Please design the plate that tilts a small robot's gripper head. Its hand controller uses the same plate, which makes 800 a year.

Datum: the elbow pin, an M3 screw. A link pulls on a second M3 pin, 22.5 mm behind it at the same height. The head weighs on the front. It is clamped there between two flat plates that reach back to 22 mm ahead of the elbow: the lower one's top lies 7.6 mm above the datum, the upper one's underside 23 mm. Our part must fill that height, and is screwed to a spacer block by two M3 screws, 42.5 and 52.5 mm ahead and 15.3 mm up.

The upper arm's plate lies on the inner side and the link on the outer, each behind a 0.5 mm washer. When the servo stalls it puts 0.59 N m through the part, and up to 44 N on the link pin.

All the head's moment passes through the neck between the elbow and the clamp. The two clamping plates fix its height at 15.4 mm, so only the thickness is free. With 3 mm the stress at stall is 6 x 590 / (3 x 15.4²) = 5 MPa, which cast acrylic carries easily. A thin plate also keeps the link close to the arm.

It is laser-cut from clear sheet, so the linkage behind it stays visible. The 3.2 mm holes serve as pivots as cut.

Behind the clamp the plate deepens. The upper edge runs straight from the 23 mm level down to the tail, so the section over the elbow pin is about 28 mm high. The lower edge steps down 14 mm ahead of the pin, clear of the lower plate's end. Left sharp, the inner corner of that step would be the likeliest place for a crack after a fall, so it has a 3 mm radius. The radius begins 1.7 mm ahead of the corner, still 6 mm clear of the lower plate, and the laser cuts it at no extra cost.

CAD program (OpenSCAD, mm):

```openscad
// Forearm lever.

$fn = 96;

PINK = 5.6;  // cast acrylic, 0.22 inch
THIN = 3;
HOLE = 3.2;  // M3: cut in the thinner sheets; drilled in the pink one, where it is a pivot or locates a piece
CRANK = 22.5;
HEAD_UNDER = 2;
BLOCK_UNDER = HEAD_UNDER + PINK;
COVER_UNDER = 23;
BLOCK_Y = [-58.5, -37.5];
BLOCK_SCREWS = [-52.5, -42.5];
BLOCK_MID = (BLOCK_UNDER + COVER_UNDER) / 2;
FOREARM_HUB = 8;
FOREARM_RIDGE = -6;
FOREARM_THROAT = -14;
TAIL_HUB = 6.5;
THROAT_ROUND = 3;  // a sharp inner corner would crack in a fall
eps = 0.01;

tail = true;

end = tail ? [CRANK, 0] : [0, 0];
hub = tail ? TAIL_HUB : FOREARM_HUB;
leave = tail ? 60 : 25;

function polar(radius, degrees) = radius * [cos(degrees), sin(degrees)];

function arc(centre, radius, start, stop) =
    let (steps = ceil((stop - start) * $fn / 360))
    [for (i = [0:steps]) centre + polar(radius, start + (stop - start) * i / steps)];

module outline() {
    offset(r = -THROAT_ROUND) offset(delta = THROAT_ROUND)
        polygon(concat(
            [
                [FOREARM_RIDGE, COVER_UNDER],
                [BLOCK_Y[0], COVER_UNDER],
                [BLOCK_Y[0], BLOCK_UNDER],
                [FOREARM_THROAT, BLOCK_UNDER]
            ],
            arc([0, 0], FOREARM_HUB, 210, 270),
            arc(end, hub, -90, leave)
        ));
}

difference() {
    linear_extrude(THIN) outline();

    for (p = [[0, 0], end, for (y = BLOCK_SCREWS) [y, BLOCK_MID]])
        translate([p[0], p[1], -eps])
            cylinder(d = HOLE, h = THIN + 2 * eps);
}
```
